Datum: the pitch axis at the case's inner face. y runs along the jet, x across it, z outboard.

- Left arm of a water cannon's pitch joint, and housing of its worm drive.
- Bronze bush for the pivot pin: 36 mm outside, z 0 to 14.
- Worm wheel on the pin: 82.5 mm across, z 15 to 41.
- Worm: along x at y -55, z 28; two bearings of 42 mm outside. Motor and end cap seat at x ±52, each with four M4 on a 50 mm circle.
- Round cover over the wheel, at z 56: three M4 on a 94 mm circle.
- Fixed pad at z 0: three 12 mm dowels on a 60 mm circle and three M10 on a 34 mm circle, both centred at x -5, y -115.
- Load at 16 bar: 14.6 kN at the bush, in a direction that swings; up to 1.0 kN·m turning on the pad.
- Grease inside, spray outside. 40 a year.

Bush, worm and dowels must keep their places to one another, so I make arm and gear housing one piece, milled from a 6061 block. At 40 a year a casting would save metal but need the same machining.

The foot is 20 mm thick and three-cornered, following the dowels. They carry the load: a third of 14.6 kN each, plus 1.0 / (3 × 0.03) = 11 kN from the turning moment, about 140 MPa in shear. Their holes are 12.03 mm, so the case slips over pressed-in dowels.

The wheel's room is 85 mm across, 1.25 mm clear all round, with its floor 1 mm under the wheel. Both worm bearing seats are bored in one pass, so they line up. The case is 56 mm thick, which leaves 7 mm of wall beside that bore. Chamfered mouths lead in the O-rings of motor, cap and cover, and a threaded hole takes a grease nipple.

The model, in build123d:

```python
"""Pitch case."""

from math import acos, atan2, cos, hypot, pi, radians, sin, tan
from build123d import *

RING_PRESS = 0.012
PITCH = {3: 0.5, 4: 0.7, 5: 0.8, 6: 1, 8: 1.25, 10: 1.5, 12: 1.75, 16: 2, 20: 2.5}
CLEAR = {3: 3.4, 4: 4.5, 5: 5.5, 6: 6.6, 8: 9, 10: 11, 12: 13.5, 16: 17.5}
CUT = Mode.SUBTRACT
HOME = Location()
FLIP = Rot(180, 0, 0)
AFT = (1, 0, 0)
FORE = (-1, 0, 0)
RIGHT = (0, 1, 0)
UP = (0, 0, 1)


def spot(origin, z=UP, x=None):
    """A place whose z axis points along z."""
    z = Vector(z).normalized()
    x = Vector(x or (AFT if abs(z.X) < 0.9 else RIGHT))
    return Plane(origin, x - z * x.dot(z), z).location


def on(places, *more):
    return [p * m for p in places for m in more]


def circle_of(d, count, z=0.0, start=0.0):
    return [Rot(0, 0, start + k * 360 / count) * Pos(d / 2, 0, z) for k in range(count)]


def outline(points):
    """A face from corners (x, y) or (x, y, radius)."""
    face = Face(Wire.make_polygon([Vector(p[0], p[1]) for p in points]))
    for x, y, r in (p for p in points if len(p) == 3):
        face = face.fillet_2d(r, [min(face.vertices(), key=lambda v: hypot(v.X - x, v.Y - y))])
    return face


def prism(shape, z0, z1, at=HOME, mode=Mode.ADD):
    """Extrudes a face, or a list of corners, from z0 to z1."""
    face = outline(shape) if isinstance(shape, list) else shape
    extrude(at * Pos(0, 0, z0) * face, z1 - z0, dir=Plane(at).z_dir, mode=mode)


SIDE_VIEW = Plane.XZ.location  # the case's view in the whole joint's axes (x across the jet, y right, z along it): its y is their z, its z their -y


def rod(d, z0, z1, at=(HOME,), mode=Mode.ADD):
    with Locations(*on(at, Pos(0, 0, (z0 + z1) / 2))):
        Cylinder(d / 2, abs(z1 - z0), mode=mode)


def drill(places, d, depth):
    """Holes that run down from their places."""
    rod(d, -depth, 0.5, places, CUT)


def tap(places, d, depth):
    """Blind threads; the core hole runs three pitches deeper."""
    drill(places, d, depth)
    drill(places, d - PITCH[d], depth + 3 * PITCH[d])


def turned(profile, at=HOME, mode=Mode.ADD):
    """Revolves a half section of (r, z) about z; (r, z, R) is reached on an arc, clockwise if R is positive."""
    with BuildSketch(Plane.XZ, mode=Mode.PRIVATE) as half:
        with BuildLine():
            for a, b in zip(profile, profile[1:] + profile[:1]):
                RadiusArc(a[:2], b[:2], b[2]) if len(b) == 3 else Line(a[:2], b)
        make_face()
    revolve(at * half.sketch.face(), Axis(at), mode=mode)


def wrap(circles, off=0.0):
    """The straight runs of a belt round circles (x, y, r), taken anticlockwise: start, end and heading."""
    runs = []
    for (ax, az, ar), (bx, bz, br) in zip(circles, circles[1:] + circles[:1]):
        heading = atan2(bz - az, bx - ax) + acos((br - ar) / hypot(bx - ax, bz - az)) - pi / 2
        out = Vector(sin(heading), -cos(heading))
        runs.append((Vector(ax, az) + out * (ar + off), Vector(bx, bz) + out * (br + off), heading))
    return runs


def belt_line(circles, off=0.0):
    runs, edges = wrap(circles, off), []
    for (a, b, heading), (c, _, _) in zip(runs, runs[1:] + runs[:1]):
        edges += [Edge.make_line(a, b), Edge.make_tangent_arc(b, (cos(heading), sin(heading), 0), c)]
    return edges


MODULE = 3
WORM_D = 35
SLEW_TEETH = 50
PITCH_TEETH = 25
WHEEL_FACE = 26
SLEW_CENTRES, PITCH_CENTRES = ((z * MODULE + WORM_D) / 2 for z in (SLEW_TEETH, PITCH_TEETH))
PITCH_HALF = 52
WORM_BEARING = (20, 42, 12)
WORM_BOLTS = circle_of(50, 4, start=45)
CASE_LEAD_IN = 1.2
WORM_SEAT = WORM_BEARING[1] - RING_PRESS
ARM_Y = 102
ARM_T = 20
PITCH_CASE_T = 56
PITCH_RING_R = 52
PAD = (-5, -115)
PAD_CORNER = 14
PAD_BOLTS = circle_of(34, 3, start=90)
PAD_DOWELS = circle_of(60, 3, start=-90)
PAD_DOWEL_HOLE = 12.03
PITCH_Y = ARM_Y + PITCH_CASE_T / 2
TRUNNION_BUSH = 36
WALL_Y = PITCH_Y - WHEEL_FACE / 2 - 1


def on_arm(hand, y=0.0):
    """The arms' own view: x up across the jet, y along the jet, z to the left."""
    return Pos(0, -hand * y, 0) * SIDE_VIEW


def case_mouth(bore, at):
    turned([(0, -CASE_LEAD_IN), (bore / 2, -CASE_LEAD_IN), (bore / 2 + CASE_LEAD_IN * tan(radians(30)), 0), (0, 0)], at, CUT)


def worm_bore(at, half):
    """The worm's bore through a case, with the threads for motor and cap."""
    rod(WORM_SEAT, -half, half, [at], CUT)
    for end in (at, at * FLIP):
        case_mouth(WORM_SEAT, end * Pos(0, 0, half))
    tap(on([at, at * FLIP], *on(WORM_BOLTS, Pos(0, 0, half))), 4, 9)


PITCH_WORM = spot((0, -PITCH_Y, -PITCH_CENTRES), FORE, UP)
PITCH_NIPPLE = Pos(0, -PITCH_CENTRES - 9, PITCH_CASE_T)


def pad_corners(over=0.0):
    """The rounded corners of an arm's three-cornered pad, in the arms' view: rear, upper and lower."""
    return [(PAD[0] + p.position.X, PAD[1] + p.position.Y, PAD_CORNER + over) for p in PAD_DOWELS]


PITCH_ROOM = 85
FOOT_REAR, FOOT_UPPER, FOOT_LOWER = pad_corners(1)
ARM_BOLTS, ARM_DOWELS = on([Pos(*PAD)], *PAD_BOLTS), on([Pos(*PAD)], *PAD_DOWELS)
PITCH_COVER_BOLTS = [Rot(0, 0, a) * Pos(PITCH_RING_R - 5, 0, 0) for a in (-10, 90, 190)]

barrel = -PITCH_CENTRES - 28
with BuildPart() as part:
    rod(2 * PITCH_RING_R, 0, PITCH_CASE_T)
    prism([(-PITCH_HALF, 0), (-PITCH_HALF, barrel, 2), (PITCH_HALF, barrel, 2), (PITCH_HALF, 0)], 0, PITCH_CASE_T)
    prism(Face(Wire(belt_line([(PITCH_HALF - 2, barrel + 2, 2), (2 - PITCH_HALF, barrel + 2, 2), FOOT_LOWER, FOOT_REAR]))), 0, ARM_T)
    drill([Pos(0, 0, PITCH_CASE_T)], PITCH_ROOM, PITCH_CASE_T - WALL_Y + ARM_Y)
    drill([Pos(0, 0, PITCH_CASE_T)], TRUNNION_BUSH, PITCH_CASE_T)
    drill(on(ARM_BOLTS, Pos(0, 0, ARM_T)), CLEAR[10], ARM_T)
    drill(on(ARM_DOWELS, Pos(0, 0, ARM_T)), PAD_DOWEL_HOLE, ARM_T)
    tap(on(PITCH_COVER_BOLTS, Pos(0, 0, PITCH_CASE_T)), 4, 9)
    case_mouth(PITCH_ROOM, Pos(0, 0, PITCH_CASE_T))
    drill([PITCH_NIPPLE], 8, 14)
    worm_bore(on_arm(1, ARM_Y).inverse() * PITCH_WORM, PITCH_HALF)

result = part.part
```
